People will drop a 200 x 200 x 44 mm vial rack onto a tray without looking. Something has to guide it into place and hold it there within half a millimetre, while it still lifts straight out.

Measure from the rack's centre on the tray's top face, y rearward. Eight posts, 6 mm in diameter and 9 mm high, tapped M3, stand at (±116, ±111), (0, ±111) and (±116, 0). Behind the rack a waste trough occupies y 118 to 144 from x -97 to 131, with round ends. It is 12 mm high and must lift out past your part. The tray itself is 304 x 288 mm. If the rack runs against a hand, the drive pushes it with up to 100 N through your part. Surfaces get wet and are wiped down. We need 100 a year.

The rack only needs holding at its foot, so I use a flat ring on the posts: 3 mm 5052, laser cut, then chamfered, countersunk and powder coated. It lies from 9 to 12 mm above the tray, level with the trough.

The opening is 200.6 mm square, 0.3 mm clear on each side. Its corners have a radius of only 0.5 mm, so a centred rack's square corners don't touch. The upper 2 mm widen at 45° to 204.6 mm, which guides a rack that arrives up to 2 mm off.

Outside, the ring is 256 x 242 mm. Shallow recesses, 4 mm deep, run along the four sides; the rear one, continued over the right rear corner, puts the edge at y 117, 1 mm clear of the trough. Countersunk screws leave the top flat. Shared by eight posts, 100 N is 12.5 N each.

CAD program (build123d, mm):

```python
"""Rack frame. z = 0 is its underside, 9 mm above the tray's top face."""

from build123d import *

CLEAR = {2: 2.2, 3: 3.4, 4: 4.5, 5: 5.5}
SUNK_HEAD = {3: 6.72, 4: 8.96}  # ISO 10642
PLATE = 3
POSTS = [(116 * a, 111 * b) for a in (-1, 0, 1) for b in (-1, 0, 1) if a or b]
FRAME_SIZE, FRAME_RECESS, FRAME_WAIST = (256, 242), 4, (200, 164)
FRAME_PLAY, FRAME_LEAD, FRAME_R = 0.6, 2, 0.5
RACK = 200
BELOW = (Align.CENTER, Align.CENTER, Align.MAX)
UP = (0, 0, 1)
RIGHT = (1, 0, 0)
FORE = (0, -1, 0)


def at(x, y, z, way=UP, across=None):
    """A place whose z points the given way."""
    return Location(Plane((x, y, z), x_dir=across or (FORE if way[0] else RIGHT), z_dir=way))


def holes(places, d, depth):
    """Holes sunk against the z of each place."""
    with Locations(*places):
        Cylinder(d / 2, depth, align=BELOW, mode=Mode.SUBTRACT)


def chamfered(places, d, mouth):
    with Locations(*places):
        Cone(d / 2, mouth / 2, (mouth - d) / 2, align=BELOW, mode=Mode.SUBTRACT)


def countersunk(places, size, depth):
    holes(places, CLEAR[size], depth)
    chamfered(places, CLEAR[size], SUNK_HEAD[size])


wide, long = FRAME_SIZE
with BuildPart() as frame:
    with BuildSketch() as plan:
        Rectangle(wide, long)
        with Locations((0, long / 2 - FRAME_RECESS)):  # the trough lifts out past this corner
            Rectangle(wide, FRAME_RECESS, align=Align.MIN, mode=Mode.SUBTRACT)
        fillet(plan.vertices().filter_by(lambda v: abs(v.X) > 1), 5)
        for turn, (size, waist) in enumerate(((long, FRAME_WAIST[0]), (wide, FRAME_WAIST[1]))):
            with PolarLocations(size / 2 - FRAME_RECESS / 2, 2, 90 - 90 * turn):
                Trapezoid(waist, FRAME_RECESS, 45, rotation=90, mode=Mode.SUBTRACT)
        RectangleRounded(RACK + FRAME_PLAY, RACK + FRAME_PLAY, FRAME_R, mode=Mode.SUBTRACT)
    extrude(amount=PLATE)
    with BuildSketch(Plane.XY.offset(PLATE - FRAME_LEAD)):  # leads the rack in
        RectangleRounded(RACK + FRAME_PLAY, RACK + FRAME_PLAY, FRAME_R)
    extrude(amount=FRAME_LEAD, taper=-45, mode=Mode.SUBTRACT)
    countersunk([at(*p, PLATE) for p in POSTS], 3, PLATE)

result = frame.part
```
